The left arm of a toy robot is a white figure arm with a bellows elbow and a rigid claw, about 105 long, split on an upright plane. Please design its rear half.

Datum: the upper screw's axis on the split, arm hanging; x outward, z up.
- Front half: a locating pin 2 across and 3 long at (−0.8, −24.2); screw bosses at (0, 0) and (7.7, −53.2). The 2.3 screws come from behind.
- Shoulder cap: it meets the arm on a face that rises outward at 50.5° and passes 8 from the upper screw. From it a tongue 2 thick lies on this side of the split, 20 wide at the root, with an 8 mm eye round the upper screw. The front half has its own tongue.

A child may pull the claw with 90 N, shared by both halves, and drop the toy from 850 mm. Volume: 100,000 a year.

White ABS at a 1.8 mm wall is enough here. The elbow's grooves leave 1.4 mm of it, and 45 N sideways at the claw's tip, 53 mm lower, makes about 13 MPa there.

The half draws straight back from the split, so its flanks have draft and the bellows are shallow grooves turned about an upright axis. Both screws sit in 5.2 mm wells with 1.6 mm floors, in bosses 7.8 across, so their heads are sunk at the back of the arm.

At the top, a slot 20.1 wide and 2.1 deep lets the cap's tongue in. The upper well starts 2 mm behind the split, so its floor presses on the tongue's eye and the screw ties cap and arm together.

A 2.3 mm hole takes the locating pin. The claw's fingers are hollow, to avoid sink marks. The thumb is only 2 mm deep on this half.

CAD program (build123d, mm):

```python
"""Left arm rear. The origin is the robot's, on the floor in its middle; x points outward, y to the rear, z up. The upper screw's axis stands at x = 68.8, z = 110.2."""

import math
from functools import cache
from build123d import *

FRONT, REAR = -1, 1  # every big shell parts on the plane y = 0
RIB = 1.3
RELIEF = 0.6  # raised panels
PLAY = 0.1  # a side, between mouldings
DRAFT, LEAST_DRAFT = 1.0, 0.6
PILOT, CLEAR, BOSS_D = 1.9, 2.6, 4.8
WELL_D, WELL_FLOOR = 5.2, 1.6


def slant(outer, inner, depth, full):
    """A row of a skin that stands between two points (x, z) of the seam."""
    return *outer, *inner, depth, full, 0, 0


ARM_TOP = (75, 130.3), (50.2, 100.2)  # the slanted face between cap and arm
CAP_PIN_D = 2
PIN_BOSS = {FRONT: 3, REAR: 4.3}
TONGUE_W = 20
TONGUE_T = 2
TONGUE_REACH = 8
UPPER_ARM = (slant((82.3, 80), (58.3, 80), 11, 2.2), slant((81, 87), (57, 86.5), 11.7, 2.2), slant((79.3, 95), (54.2, 90.5), 12.8, 2.15), slant((78, 108), (53, 95.5), 13.7, 2.2),
             slant((77.7, 121), (50.5, 99), 14.6, 2.45), slant((77, 127.5), (49.3, 100.3), 14.8, 2.7), slant((73, 131.5), (48, 101.8), 14, 2.8))
ARM_PANEL = [(82, 126.5), (75, 124), (69, 119), (65, 113), (64.3, 107), (66.7, 100.7), (72.5, 95.8), (77.5, 94), (84, 93.5)]
ARM_FOLD = [(48, 95.5), (58, 95.5), (63, 92.8), (59, 90), (48, 89.5)]
CUFF_W, CUFF_H = 3.2, 0.9
ARM_STUD, ARM_STUD_D, ARM_STUD_H = (78.6, 103.5), 9, 2.3
ELBOW_X, ELBOW_D, ELBOW_Z, ELBOW_RIBS = 70, 21.4, (66, 83), 7
ELBOW_BAR, ELBOW_BAR_D, ELBOW_BAR_HALF = (82, 78), 7.5, 11.5
ELBOW_BOSS, ELBOW_BOSS_D = (73.5, 71.5), 6
FOREARM, FOREARM_HALF, FOREARM_EDGE = [(76.5, 81.5), (79, 80), (88.5, 47), (73, 42.5), (49.7, 53.5), (59, 69.5)], 12, 2.2
FOREARM_PANEL = [(78.3, 74), (74.5, 68), (71.2, 58), (74.5, 45.7), (81.5, 47.5), (79, 63)]
POD, POD_D = ((81.6, 65), (85.6, 47.6)), (6.5, 13)  # the fairing on the outside of the forearm
GRIP_SLOT, GRIP_SLOT_W = ((65.3, 49.4), (68.6, 39)), 8.4
FINGERS, FINGERS_HALF = [(84.5, 48), (85, 37), (80.3, 28.5), (69, 26), (63.3, 34), (64.8, 35.6), (68.7, 33.8), (73, 35.5), (74.3, 39.5), (73.3, 46)], 10.5
FINGER_CORE = [(82.6, 52), (83, 37.5), (79, 30.3), (70, 28.3), (67.8, 31.6), (74.6, 34), (76.4, 39.4), (75, 52)]
MIDDLE_FINGER, MIDDLE_FINGER_HALF = [(83, 46), (85.7, 38), (81, 27.9), (71.5, 25.3), (69, 25.3), (70, 27), (80, 29.5), (84, 37)], 3.5
THUMB, THUMB_HALF = [(51.6, 54), (51.6, 48.8), (57.6, 39.8), (63.8, 39), (63, 43.5), (59.6, 45.5), (58.8, 52)], {FRONT: 10.5, REAR: 2}
THUMB_CORE = [(53.8, 55), (53.5, 49.3), (57.6, 43.2), (57.2, 50), (56.8, 55)]
ARM_WALL, ARM_SCREW, ARM_PIN = 1.8, (76.5, 57), (68, 86)


def smooth(rows, count):
    """Rows at even steps, on curves through the given ones."""
    steps = [math.dist(a[:5], b[:5]) for a, b in zip(rows, rows[1:])]
    rates = [[(v - u) / h for u, v in zip(a, b)] for a, b, h in zip(rows, rows[1:], steps)]
    slopes = [rates[0], *([(p * k + q * h) / (h + k) for p, q in zip(a, b)] for a, b, h, k in zip(rates, rates[1:], steps, steps[1:])), rates[-1]]
    out = []
    for i in range(count):
        s, k = i * sum(steps) / (count - 1), 0
        while k < len(steps) - 1 and s > steps[k]:
            s, k = s - steps[k], k + 1
        t, h = s / steps[k], steps[k]
        out.append([(1 + 2 * t) * (1 - t) ** 2 * a + t * (1 - t) ** 2 * h * p + t * t * (3 - 2 * t) * b + t * t * (t - 1) * h * q for a, b, p, q in zip(rows[k], rows[k + 1], slopes[k], slopes[k + 1])])
    return out


def section(row, side, taper, mid, across):
    """Points of one half section, from one step behind the seam round the nose and back. taper narrows it away from the seam, for draft."""
    x0, z0, x1, z1, depth, full, rise, notch = row
    points = []
    for k in range(-1, across + 2):
        c, s = math.cos(math.pi * k / across), math.sin(math.pi * k / across)
        q = (abs(c) ** full + abs(s) ** full) ** (-1 / full)
        narrow = 1 - taper * depth * s * q
        x, z = (x0 + x1 + (x0 - x1) * c * q * narrow) / 2, (z0 + z1 + (z0 - z1) * c * q * narrow) / 2 + rise * s * q
        y = (depth - notch * math.exp((2 - math.hypot(x, 2)) / 11)) * s * q
        points.append(Vector(x, side * y, z if mid is None else mid + (z - mid) * narrow))
    return points


def bow(points):
    """A curve through the points of a half section, closed behind the seam."""
    return Wire([Edge.make_spline(points, parameters=list(range(len(points)))), Edge.make_line(points[-1], points[0])])


def lofted(grid, side, offset):
    """The solid through rows of points, moved outward by offset: a number, or a function of the place in the grid."""
    wires, last, edge = [], len(grid) - 1, len(grid[0]) - 1
    for i, row in enumerate(grid):
        moves = []
        for k in range(edge + 1):
            normal = (row[min(k + 1, edge)] - row[max(k - 1, 0)]).cross(grid[min(i + 1, last)][k] - grid[max(i - 1, 0)][k]).normalized()
            outward = normal if k == 0 and normal.dot(row[0] - row[-1]) > 0 or k and normal.dot(before) > 0 else -normal
            before = outward
            moves.append(outward * (offset(i / last, k / edge) if callable(offset) else offset))
        if i in (0, last):  # the ends stay flat
            flat = (row[-1] - row[0]).cross(row[edge // 2] - row[0]).normalized()
            mean = sum(m.dot(flat) for m in moves) / len(moves)
            moves = [m + flat * (mean - m.dot(flat)) for m in moves]
        points = [p + m for p, m in zip(row, moves)]
        wires.append(bow(points))
    return Solid.make_loft(wires)


def block(x0, x1, y0, y1, z0, z1):
    return Solid.make_box(abs(x1 - x0), abs(y1 - y0), abs(z1 - z0), Plane((min(x0, x1), min(y0, y1), min(z0, z1))))


def half_space(side, lean=0):
    return Rot(lean, 0, 0) * block(-300, 300, 0, 300 * side, -300, 300)


@cache
def skin(rows, side, offset=0.0, taper=0.0007, mid=None, count=16, across=16, lean=0):
    """The front or rear half of a sculpted body, offset from its outside."""
    return lofted([section(r, side, taper, mid, across) for r in smooth(rows, count)], side, offset) & half_space(side, lean)


def beyond(plane, side=0, offset=0.0, draft=DRAFT):
    """All that lies past a plane along its normal. On a half shell the face leans in from the seam by the draft."""
    normal = plane.z_dir + Vector(0, side * math.tan(math.radians(draft)), 0)
    return Plane(plane.origin + plane.z_dir * offset, x_dir=plane.x_dir, z_dir=normal).location * block(-200, 200, -200, 200, 0, 200)


def facing(x, z, angle):
    """A plane across the seam through (x, z), whose normal rises from +x by angle; its own x rises by that angle less 90 degrees."""
    a = math.radians(angle)
    return Plane((x, 0, z), x_dir=(math.sin(a), 0, -math.cos(a)), z_dir=(math.cos(a), 0, math.sin(a)))


def turned_round(plane):
    return Plane(plane.origin, x_dir=plane.x_dir, z_dir=-plane.z_dir)


def post(at, way, length, d, draft=LEAST_DRAFT):
    """A round post or hole that is d across at its start and widens along its way."""
    plane = Plane(at, z_dir=way)
    return Solid.make_cone(d / 2, d / 2 + length * math.tan(math.radians(draft)), length, plane) if draft else Solid.make_cylinder(d / 2, length, plane)


def pilot(at, way, depth):
    """Pilot hole for a tapping screw, with its lead-in."""
    return post(at, way, depth, PILOT, -LEAST_DRAFT) + Solid.make_cone(PILOT / 2 + 0.3, PILOT / 2 - 0.1, 0.5, Plane(at, z_dir=way))


def well(at, way, length=60):
    """Clearance hole through a floor that starts at `at`, and the well for head and driver behind it."""
    return post(at, way, WELL_FLOOR + 1, CLEAR, 0) + post(Vector(at) + Vector(way) * WELL_FLOOR, way, length, WELL_D)


def slab(points, side, height, offset=0.0, edge=0.0, corner=0.0):
    """An outline (x, z) drawn out from the seam, with draft and a rounded edge."""
    with BuildPart() as part:
        with BuildSketch(Plane.XZ) as outline:
            with BuildLine():
                Polyline(*points, close=True)
            make_face()
            if offset:
                grown = Face(outline.wire().offset_2d(offset, Kind.INTERSECTION))
                add(grown, mode=Mode.REPLACE)
            if corner:
                fillet(outline.vertices(), corner)
        extrude(amount=height, dir=(0, -1, 0), taper=1.5 * DRAFT)
        if edge:
            fillet(part.faces().sort_by(Axis.Y)[0].edges(), edge)
    return part.part.solid() if side == FRONT else part.part.solid().mirror(Plane.XZ)


def dome(plane, d, height):
    """A spherical cap on a plane, which runs on below it."""
    radius = (d * d / 4 + height * height) / (2 * height)
    return plane.location * (Solid.make_sphere(radius, Plane((0, 0, height - radius), x_dir=(0, 0, -1), z_dir=(1, 0, 0))) & block(-50, 50, -50, 50, -1.2, 50))


ARM_FACE = facing(*[(a + b) / 2 for a, b in zip(*ARM_TOP)], math.degrees(math.atan2(ARM_TOP[0][1] - ARM_TOP[1][1], ARM_TOP[0][0] - ARM_TOP[1][0])) + 90)  # looks at the cap
TONGUE_SCREW = (ARM_FACE.offset(-TONGUE_REACH).origin.X, ARM_FACE.offset(-TONGUE_REACH).origin.Z)


def dowel(at):
    """A locating pin on a front half, with its lead-in."""
    return post(at, (0, 1, 0), 2.5, CAP_PIN_D, 0) + Solid.make_cone(CAP_PIN_D / 2, CAP_PIN_D / 2 - 0.3, 0.5, Plane(Vector(at) + Vector(0, 2.5, 0), z_dir=(0, 1, 0)))


def arm_skin(side, offset):
    return skin(UPPER_ARM, side, offset, taper=0.002, count=14, across=12)


def spun(points, axis, side):
    """An outline (x, z) on the seam, turned through this half about an axis in the seam."""
    with BuildPart() as part:
        with BuildSketch(Plane.XZ):
            add(points if isinstance(points, Face) else Face(Wire.make_polygon([(x, z, 0) for x, z in points])))
        revolve(axis=axis, revolution_arc=180)
    return part.part if part.part.center().Y * side > 0 else part.part.mirror(Plane.XZ)


def elbow(side, offset):
    """The bellows between upper arm and forearm."""
    (low, high), r = ELBOW_Z, ELBOW_X + ELBOW_D / 2 + offset
    pitch = (high - low - 3) / ELBOW_RIBS
    folds = [] if offset else [p for k in range(1, ELBOW_RIBS) for p in ((r, low + k * pitch - 0.45), (r - 0.4, low + k * pitch), (r, low + k * pitch + 0.45))]
    return spun([(ELBOW_X, low - offset), (r, low - offset), *folds, (r, high), (ELBOW_X, high)], Axis((ELBOW_X, 0, 0), (0, 0, 1)), side)


def pod(side, offset):
    (x0, z0), (x1, z1) = POD
    length, (r0, r1) = math.dist(*POD), (d / 2 + offset for d in POD_D)
    with BuildSketch(Plane((x0, z0, 0), x_dir=(x1 - x0, z1 - z0, 0), z_dir=(0, 0, 1))) as outline:
        with BuildLine():
            nose = Polyline((0, r0), (length + offset, r1), (length + offset + 0.2, 0), (-r0, 0))
            RadiusArc(nose @ 1, nose @ 0, 1.02 * r0)
        make_face()
    return spun(outline.sketch.face(), Axis((x0, 0, z0), (x1 - x0, 0, z1 - z0)), side)


@cache
def arm_body(side, offset):
    """Half the left arm as a solid: upper arm, elbow, forearm and claw."""
    with BuildPart() as forearm:
        add(slab(FOREARM, side, FOREARM_HALF + offset, offset, max(FOREARM_EDGE + offset, 0.5), 0))
        with BuildSketch(Plane.XZ):
            with BuildLine():
                middle = Line(*GRIP_SLOT)
            SlotArc(middle, GRIP_SLOT_W - 2 * offset)
        extrude(amount=14, dir=(0, side, 0), taper=-1.5 * DRAFT, mode=Mode.SUBTRACT)
    with BuildPart() as bar:
        add(post((ELBOW_BAR[0], 0, ELBOW_BAR[1]), (0, side, 0), ELBOW_BAR_HALF + offset, ELBOW_BAR_D + 2 * offset, -DRAFT))
        if not offset:
            fillet(bar.edges().sort_by(Axis.Y)[0 if side == FRONT else -1], 1.2)
    with BuildPart() as arm:
        add(arm_skin(side, offset))
        add([beyond(ARM_FACE, side, offset), block(0, 100, -20, 20, 60, UPPER_ARM[0][1] + 0.5 - offset)], mode=Mode.SUBTRACT)
        add(forearm.part)
        for feature in (elbow(side, offset), pod(side, offset), bar.part):
            add(feature)
        if offset:
            add(slab(FINGER_CORE, side, FINGERS_HALF + offset, (ARM_WALL + offset) / 2))
            if side == FRONT:
                add(slab(THUMB_CORE, side, THUMB_HALF[side] + offset, (ARM_WALL + offset) / 2))
        else:
            add(slab(FINGERS, side, FINGERS_HALF, edge=0.7))
            add(slab(MIDDLE_FINGER, side, MIDDLE_FINGER_HALF))
            add(slab(THUMB, side, THUMB_HALF[side], edge=0.7))
    return arm.part


def tongue_slot(offset=0.0):
    return ARM_FACE.location * block(-TONGUE_W / 2 - PLAY / 2 - offset, TONGUE_W / 2 + PLAY / 2 + offset, -TONGUE_T - PLAY - offset, TONGUE_T + PLAY + offset, -3.5, 3)


@cache
def arm_half(side):
    screws = [(TONGUE_SCREW[0], side * TONGUE_T, TONGUE_SCREW[1]), (ARM_SCREW[0], 0, ARM_SCREW[1])]
    pin = (ARM_PIN[0], 0, ARM_PIN[1])
    with BuildPart() as panel:  # the shield on the upper arm, and the fold on its inner side
        with BuildSketch(Plane.XZ):
            for line in (ARM_PANEL, ARM_FOLD):
                with BuildLine():
                    Spline(*line)
                    Line(line[-1], line[0])
                make_face()
        extrude(amount=-side * 20)
        add(arm_skin(side, RELIEF), mode=Mode.INTERSECT)
    with BuildPart() as cuff:  # the bead along the cap
        add(arm_skin(side, CUFF_H))
        add([beyond(ARM_FACE, side), beyond(turned_round(ARM_FACE), side, CUFF_W)], mode=Mode.SUBTRACT)
    with BuildPart() as room:
        add(arm_body(side, -ARM_WALL))
        add([post(at, (0, side, 0), 20, BOSS_D if side == FRONT else WELL_D + 2 * RIB) for at in screws], mode=Mode.SUBTRACT)
        add(post(pin, (0, side, 0), 20, PIN_BOSS[side]), mode=Mode.SUBTRACT)
    with BuildPart() as arm:
        add(arm_body(side, 0))
        add(panel.part)
        add(cuff.part)
        add(dome(facing(*ARM_STUD, 6), ARM_STUD_D, ARM_STUD_H) & half_space(side))
        with BuildSketch(Plane.XZ.offset(-side * (FOREARM_HALF - 1))):
            with BuildLine():
                Polyline(*FOREARM_PANEL, close=True)
            make_face()
        extrude(amount=-side * 1.4)
        add(post((ELBOW_BOSS[0], side * (FOREARM_HALF - 1), ELBOW_BOSS[1]), (0, side, 0), 1.8, ELBOW_BOSS_D, -10))
        add(room.part, mode=Mode.SUBTRACT)
        add(tongue_slot(), mode=Mode.SUBTRACT)
        if side == FRONT:
            add([pilot(at, (0, -1, 0), 10) for at in screws], mode=Mode.SUBTRACT)
            add(dowel(pin))
        else:
            add([*(well(at, (0, 1, 0), 20) for at in screws), post(pin, (0, 1, 0), 9, CAP_PIN_D + 3 * PLAY, -LEAST_DRAFT)], mode=Mode.SUBTRACT)
    return arm.part


result = arm_half(REAR)
```
